Two oil dampers in a circuit breaker stop its mechanism at the end of each stroke. Each needs a firm base between two upright frame walls whose faces are 127 mm apart. One base lies on a 3 mm floor, the other hangs under a 4 mm roof, and I want one part for both.

Take the damper's axis as datum. The nearer wall is 13.7 mm to one side, the farther 113.3 mm to the other. The damper's foot is 26 mm across the bay, 52 mm along the walls and 6 mm thick. Its two M5 screws are 20 mm each side of the axis, along the walls. The longest is M5x16, used with a 1 mm shim under the foot.

Design for 60 J over a 22 mm stroke, a mean of 2.7 kN along the axis, for 10,000 operations. The thin floor or roof shouldn't have to carry it. Quantity: 3,000 a year.

A thin floor would flex under 2.7 kN, so the pad bridges the whole bay and hands the blow to both walls. It is a 127 x 52 mm plate of 10 mm S235, laser-cut and welded to the walls and to the plate behind it.

Even if its ends were hinged, the bending moment at the screws would be 2,700 x 13.7 x 113.3 / 127 = 33 N m. Across the tapped holes the section is 42 x 10²/6 = 700 mm³, so the stress is about 47 MPa.

The damper's foot comes within 0.7 mm of the nearer wall, and an ordinary fillet weld would stand in its way. Both upper end edges therefore have a 4 mm chamfer, which is filled with weld and dressed flush.

The M5 threads go right through. The longest screw enters 16 - 6 - 1 = 9 mm and stops 1 mm short of the floor. The pad is symmetrical front to back, so the same part serves under the roof.

CAD program (OpenSCAD, mm):

```openscad
// Buffer pad. Bridges a bay. Its edges are welded to the plate under it and to both walls, which take the blow; the origin is under the buffer.

$fn = 96;

SIDES = [-1, 1];
PLAY = 0.2;  // end play between neighbours on a pin
WALL_XS = [-182, -50, 50, 182];
WALL_T = 5;
// faces of the second and fourth bay
BAY_IN = WALL_XS[2] + WALL_T / 2;
BAY_OUT = WALL_XS[3] - WALL_T / 2;
SEAT_L = 16;
ARM_T = 16;
BUFFER_X = WALL_XS[1] - SEAT_L / 2 - PLAY - ARM_T / 2;
BUFFER_FOOT_L = 52;
BUFFER_PAD_T = 10;
WELD_CHAMFER = 4;
BUFFER_HOLES = [for (s = SIDES) [0, s * 20]];
eps = 0.01;

module drill(places, d, start, end) {
    for (at = places)
        translate([at[0], at[1], start - eps])
            cylinder(d = d, h = end - start + 2 * eps);
}

// Side profile in (x, z)
module profile() {
    x0 = -BAY_OUT - BUFFER_X;
    x1 = -BAY_IN - BUFFER_X;
    polygon([
        [x0, 0],
        [x1, 0],
        // welded full and dressed flush, since the buffer stands close to the wall
        [x1, BUFFER_PAD_T - WELD_CHAMFER],
        [x1 - WELD_CHAMFER, BUFFER_PAD_T],
        [x0 + WELD_CHAMFER, BUFFER_PAD_T],
        [x0, BUFFER_PAD_T - WELD_CHAMFER]
    ]);
}

difference() {
    rotate([90, 0, 0])
        linear_extrude(height = BUFFER_FOOT_L, center = true)
            profile();
    drill(BUFFER_HOLES, 5, 0, BUFFER_PAD_T);  // M5
}
```
